A robot's scanning lidar looks out through a narrow slot, so its base must stand level and exactly 66 mm above a steel cross bar of the frame. With the bar's top at the lidar's axis as datum, the bar is 16 mm wide and has M5 threads at 75 mm to either side. The lidar is 52 mm across, weighs 160 g and has two M3 threads in its base, 16 mm to either side. An 11 mm cable outlet sticks out 8 mm below the base. The robot shakes over paving joints, and damp air reaches the place. 100 a year are wanted.

Height and level matter more than load here. A strip of 2 mm steel, 36 mm wide, is laser-cut and bent into a hat: both feet stand on the bar, and the top comes out 66 mm above it. Two legs hold the top level, where a single post would sway sideways at every joint in the paving.

The legs spread from 60 mm at the top to 88 mm at the foot, which stiffens the hat sideways. The feet run out to 85 mm from the middle, with 5.5 mm holes over the M5 threads, so a screwdriver comes straight down beside the lidar.

The top has two 3.4 mm holes for the lidar's screws, put in from below, and a 14 mm hole for the cable outlet. The open hat leaves room for the cable under it. A powder coat keeps the steel from rusting.

The part in CadQuery (millimetres):

```python
"""Lidar bracket. z points up, and the bar's top at the lidar's axis lies at (0, -100, 310)."""

import math
import cadquery as cq

LIDAR_Y, LIDAR_Z = -100, 376
TUBE = 20
BAR_T = 5
TOP_Z = 295
DECK_Z = TOP_Z + TUBE / 2 + BAR_T
LIDAR_FOOT_X = 75
SHEET = 2


def bends(body, *heights):
    """The edges across the sheet at the hat's bends that lie at the given heights."""
    return body.edges("|Y").filter(
        lambda e: abs(e.Center().x) < 50 and any(abs(e.Center().z - z) < 0.01 for z in heights)
    )


def hat(top_x, foot_x, toe_x, top, width):
    """A hat of bent sheet that stands on a cross bar."""
    foot = DECK_Z + SHEET
    slope = math.atan2(top - foot, foot_x - top_x)
    inset = SHEET * math.tan(slope / 2)
    half = [
        (top_x, top),
        (foot_x, foot),
        (toe_x, foot),
        (toe_x, DECK_Z),
        (foot_x - inset, DECK_Z),
        (top_x - inset, top - SHEET),
    ]
    body = (
        cq.Workplane("XZ", origin=(0, LIDAR_Y, 0))
        .polyline([*half, *[(-x, z) for x, z in half[::-1]]])
        .close()
        .extrude(width / 2, both=True)
    )
    body = bends(body, top - SHEET, foot).fillet(SHEET)
    return bends(body, top, DECK_Z).fillet(2 * SHEET)


result = (
    hat(30, 44, LIDAR_FOOT_X + 10, LIDAR_Z, 36)
    .copyWorkplane(cq.Workplane("XY", origin=(0, LIDAR_Y, DECK_Z + SHEET)))
    .pushPoints([(LIDAR_FOOT_X, 0), (-LIDAR_FOOT_X, 0)])
    .hole(5.5, SHEET)
    .copyWorkplane(cq.Workplane("XY", origin=(0, LIDAR_Y, LIDAR_Z)))
    .pushPoints([(16, 0), (-16, 0)])
    .hole(3.4, SHEET)
    .copyWorkplane(cq.Workplane("XY", origin=(0, LIDAR_Y, LIDAR_Z)))
    .hole(14, SHEET)
)
```
